Design the bracket that steadies a long, slim lift cylinder against a mast upright, part of the way up its tube, so that it can't buckle. Above the bracket the tube stays free to lean with the mast.

All sizes are from the tube's axis:
- the tube is 45 mm in diameter;
- the upright's flat rear face lies 34 mm in front; it reaches from 22.5 mm inboard to 37.5 mm outboard and is S355;
- nothing may stand outboard of the upright;
- the cylinder is lowered in from above, and the weld bead at its foot, up to 3 mm proud all round, must pass;
- afterwards a split plastic ring, 51 mm outside and 12 mm long under a 56 mm flange, is pressed in around the tube;
- allow for 2 kN sideways in any direction;
- one on the right and one on the left, 600 a year in all.

The bead decides the hole: 45 + 2 x 3 = 51 mm, which is also the ring's seat. A bead that stands the full 3 mm proud has no clearance in it, and jams if the hole is cut a little small. A wider hole would leave the 51 mm ring loose. So the cylinder's designer is asked to have the bead dressed to 2.5 mm or less all round before the cylinder is lowered in, which leaves 51 - (45 + 2 x 2.5) = 1 mm across the hole. Plate 12 mm thick matches the ring's length, so the flange rests on top and the ring fills the bore.

The rest is a flat outline, laser cut in S355 and welded to the upright by a straight edge 52 mm wide. A 2 kN push along the upright's face bends that edge by 2,000 x 34 / (12 x 52² / 6) = 13 MPa. Outboard the plate ends 29.5 mm from the axis, 8 mm inside the upright's side, and still leaves 4 mm of steel beside the hole. Inboard there are 6 mm and behind it 10.5. A 2 kN pull away from the upright stresses the two thin sides by 2,000 / (12 x (4 + 6)) = 17 MPa on average. A push outboard is harder, as it bends the 4 mm side. Taken roughly as a beam across the hole, built in at both ends and evenly loaded, that side sees 2,000 x 51 / 24 / (12 x 4² / 6) = 133 MPa at its thinnest, well below the 355 MPa at which S355 yields. The free corners are rounded. Turned over, the same blank serves the other side.

CAD program (FreeCAD, mm):

```python
"""Cylinder steady."""

import math

import FreeCAD as App
import Part
from FreeCAD import Vector

OUTER_W = 60
OUTER_Y = 335
TIE_T = 8
SIDE_RAM_X = -34
SIDE_RAM_Y = 297.5
STEADY_T = 12
BEAD_ROOM = 3  # also the ring's wall; the cylinder's bead must be dressed to 2.5 or less, to pass freely
SIDE_CYLINDER_D = 45


def outline(*corners, z=0):
    """A polygon face of corners (x, y) or (x, y, radius)."""
    points, spans = [Vector(c[0], c[1], z) for c in corners], []
    for k, (corner, point) in enumerate(zip(corners, points)):
        if len(corner) == 2:
            spans.append([point])
            continue
        radius = corner[2]
        a = (points[k - 1] - point).normalize()
        b = (points[(k + 1) % len(points)] - point).normalize()
        half = a.getAngle(b) / 2
        reach = radius / math.tan(half)
        crown = point + (a + b).normalize() * (radius / math.sin(half) - radius)
        spans.append([point + a * reach, crown, point + b * reach])
    edges = []
    for span, following in zip(spans, spans[1:] + spans[:1]):
        if len(span) == 3:
            edges.append(Part.Arc(*span).toShape())
        edges.append(Part.LineSegment(span[-1], following[0]).toShape())
    return Part.Face(Part.Wire(edges))


steady_hole = SIDE_CYLINDER_D + 2 * BEAD_ROOM
outer, inner, rim = OUTER_Y - TIE_T - SIDE_RAM_Y, OUTER_Y - OUTER_W - SIDE_RAM_Y, steady_hole / 2 + 6

profile = outline(
    (-SIDE_RAM_X, inner),
    (-SIDE_RAM_X, outer),
    (-36, outer, 8),
    (-36, -rim, 20),
    (15, -rim, 10),
    z=-STEADY_T / 2,
)
steady = profile.extrude(Vector(0, 0, STEADY_T))
steady = steady.cut(Part.makeCylinder(steady_hole / 2, STEADY_T + 2, Vector(0, 0, -STEADY_T / 2 - 1)))

result = steady
Part.show(result)
```
